Output face of a robot's last axis, to which users bolt their tools. 600 a year. Datum: the tool face and its centre.

- Tool side: face 80 mm across, four M6 threads 8 mm deep on a 63 mm circle, a 6 mm dowel hole 6 mm deep, 34 mm from the centre and midway between two screws, a centring recess 35 mm across and 6 mm deep.
- In the recess a 34 mm cover, 1.5 mm thick, sits on three M2.5 screws on a 25 mm circle. Their heads stand 2.5 mm above it, so a tool's centring spigot must be shorter than 2 mm.
- Robot side: an aluminium ring with a 97 mm bore, whose seat lies 12 mm behind the tool face. It has eight M3 threads on an 87 mm circle and a 3 mm dowel on the same circle, midway between two of them and square to the tool's dowel.
- Load: 10 kg and a hand; up to 70 N m of bending and 36 N m of twist.
- Tools are changed often. Dry hall, hands touch it.

Threads that are used again and again, on a bare face that hands touch, call for stainless steel. 303 cuts freely, so the flange is turned from bar, then drilled and passivated.

It is a stepped disc 12 mm thick. The front 6 mm are 80 mm across for the tool. The rear is 96.95 mm and centres in the ring's 97 mm bore. The rim between the two diameters takes eight M3 screws, with heads sunk 3 mm so that they lie flush behind the tool face. At 70 N m the most loaded one sees 4 × 70 / (8 × 0.087) = 400 N, which an M3 bears easily. A reamed 3 mm hole in the rim clocks the flange.

The M6 holes are tapped 8 mm deep and drilled through at 5 mm. Behind the recess the disc is dished to a floor of 2.5 mm, which saves weight on the outermost axis and still holds the cover's M2.5 threads. The floor has a 16 mm bore, which the cover shuts.

CAD program (build123d, mm):

```python
"""Tool flange. The tool face lies at z = -170 and looks toward -z; its centre is on the z axis."""

import math
from types import SimpleNamespace
from build123d import *

FLANGE_DROP = 170
FLANGE_RADIUS, FLANGE_STEP, FLANGE_THICK, FLANGE_SPIGOT, FLANGE_PILOT = 40, 6, 12, 48.5, 17.5
FLANGE_SCREW_RADIUS, TOOL_BOLT_RADIUS, TOOL_DOWEL = 43.5, 31.5, (-34, 0)
FLANGE_RECESS, FLANGE_FLOOR, FLANGE_BORE = 6, 2.5, 8  # a cover in the recess shuts the bore
LID_SCREW = (2.5, 4)
LID_SCREW_RADIUS = 12.5
FLANGE_DOWEL_AT, FLANGE_DOWEL = (0, FLANGE_SCREW_RADIUS), (3, 8)  # it clocks the flange on the ring
PLAY = 0.025
LEAD_IN = 0.5
PITCH = {2: 0.4, 2.5: 0.45, 3: 0.5, 4: 0.7, 5: 0.8, 6: 1, 8: 1.25, 12: 1.75}
CLEARANCE = {2: 2.4, 2.5: 2.9, 3: 3.4, 4: 4.5, 5: 5.5, 6: 6.6, 8: 9}
UNDER = (Align.CENTER, Align.CENTER, Align.MAX)


def polar(radius, degrees):
    return radius * math.cos(math.radians(degrees)), radius * math.sin(math.radians(degrees))


def circle_of(radius, count, start=0.0):
    return [polar(radius, start + 360 * k / count) for k in range(count)]


def outline(points, plane=Plane.XZ):
    return Face(Wire.make_polygon([plane.from_local_coords(p) for p in points]))


def spots(points, z=0.0, way=1, frame=Location()):
    """Places at height z that look along +z, or along -z."""
    return [frame * Pos(x, y, z) * Rot(0 if way > 0 else 180, 0, 0) for x, y in points]


def holes(kind, at, d, depth, through=False, pitch=None):
    """Like holes: "drill", "tap", "ream", "sink" (flat bottom), "face" (a pad milled off), "bore" (a milled seat with a lead-in) or "notch" (open toward its +x)."""
    return SimpleNamespace(kind=kind, at=at, d=d, depth=depth, through=through or kind == "drill", pitch=pitch or PITCH.get(d))


def drilled(hole):
    """Diameter and depth of the drill that goes before a tap or a reamer."""
    if hole.kind == "tap":
        return round(hole.d - hole.pitch, 2), hole.depth + (0 if hole.through else 3 * hole.pitch)
    return hole.d - 0.2, hole.depth + (0 if hole.through else 1)


def hole_shape(hole):
    with BuildPart(mode=Mode.PRIVATE) as shape:
        Cylinder(hole.d / 2, hole.depth, align=UNDER)
        if hole.kind in ("tap", "ream") and not hole.through:
            Cylinder(drilled(hole)[0] / 2, drilled(hole)[1], align=UNDER)
        if hole.kind == "bore":
            Cone(hole.d / 2, hole.d / 2 + LEAD_IN, LEAD_IN, align=UNDER)
        if hole.kind == "notch":
            Box(2 * hole.d, hole.d, hole.depth, align=(Align.MIN, Align.CENTER, Align.MAX))
    return shape.part


def cut_holes(groups):
    add([at * shape for hole, shape in zip(groups, map(hole_shape, groups)) for at in hole.at], mode=Mode.SUBTRACT)


def chamfered(profile):
    """A closed profile of (radius, z) or (radius, z, chamfer), as plain points."""
    points = []
    for before, corner, after in zip(profile[-1:] + profile, profile, profile[1:] + profile[:1]):
        if len(corner) == 2:
            points.append(corner)
            continue
        for other in (before, after):
            share = corner[2] / math.dist(corner[:2], other[:2])
            points.append(tuple(a + (b - a) * share for a, b in zip(corner[:2], other)))
    return points


def turn(profile, mode=Mode.ADD):
    revolve(outline(chamfered(profile)), Axis.Z, mode=mode)


FLANGE_TOP = FLANGE_THICK - FLANGE_DROP
LID_SEAT = FLANGE_RECESS - FLANGE_DROP
LID_SCREWS = circle_of(LID_SCREW_RADIUS, 3)


def tool_flange_profile():
    face, step, dish = -FLANGE_DROP, FLANGE_STEP - FLANGE_DROP, TOOL_BOLT_RADIUS - 6
    outside = [(FLANGE_RADIUS, face, LEAD_IN), (FLANGE_RADIUS, step), (FLANGE_SPIGOT - PLAY, step, LEAD_IN), (FLANGE_SPIGOT - PLAY, FLANGE_TOP, LEAD_IN)]
    floor = [(dish, LID_SEAT + FLANGE_FLOOR), (FLANGE_BORE, LID_SEAT + FLANGE_FLOOR, LEAD_IN), (FLANGE_BORE, LID_SEAT), (FLANGE_PILOT, LID_SEAT)]
    return outside + [(dish, FLANGE_TOP, 1), *floor, (FLANGE_PILOT, face, LEAD_IN)]


def tool_flange_holes():
    screws, step = circle_of(FLANGE_SCREW_RADIUS, 8, 22.5), FLANGE_STEP - FLANGE_DROP
    return [
        holes("tap", spots(circle_of(TOOL_BOLT_RADIUS, 4, 45), -FLANGE_DROP, -1), 6, 8),
        holes("drill", spots(circle_of(TOOL_BOLT_RADIUS, 4, 45), -FLANGE_DROP, -1), 5, FLANGE_THICK),
        holes("ream", spots([TOOL_DOWEL], -FLANGE_DROP, -1), 6, 6),
        holes("ream", spots([FLANGE_DOWEL_AT], step, -1), FLANGE_DOWEL[0], FLANGE_TOP - step, through=True),
        holes("tap", spots(LID_SCREWS, LID_SEAT, -1), LID_SCREW[0], FLANGE_FLOOR, through=True),
        holes("sink", spots(screws, step, -1), 6, 3),
        holes("drill", spots(screws, step + 3, -1), CLEARANCE[3], FLANGE_TOP - step - 3),
    ]


with BuildPart() as piece:
    turn(tool_flange_profile())
    cut_holes(tool_flange_holes())

result = piece.part
```
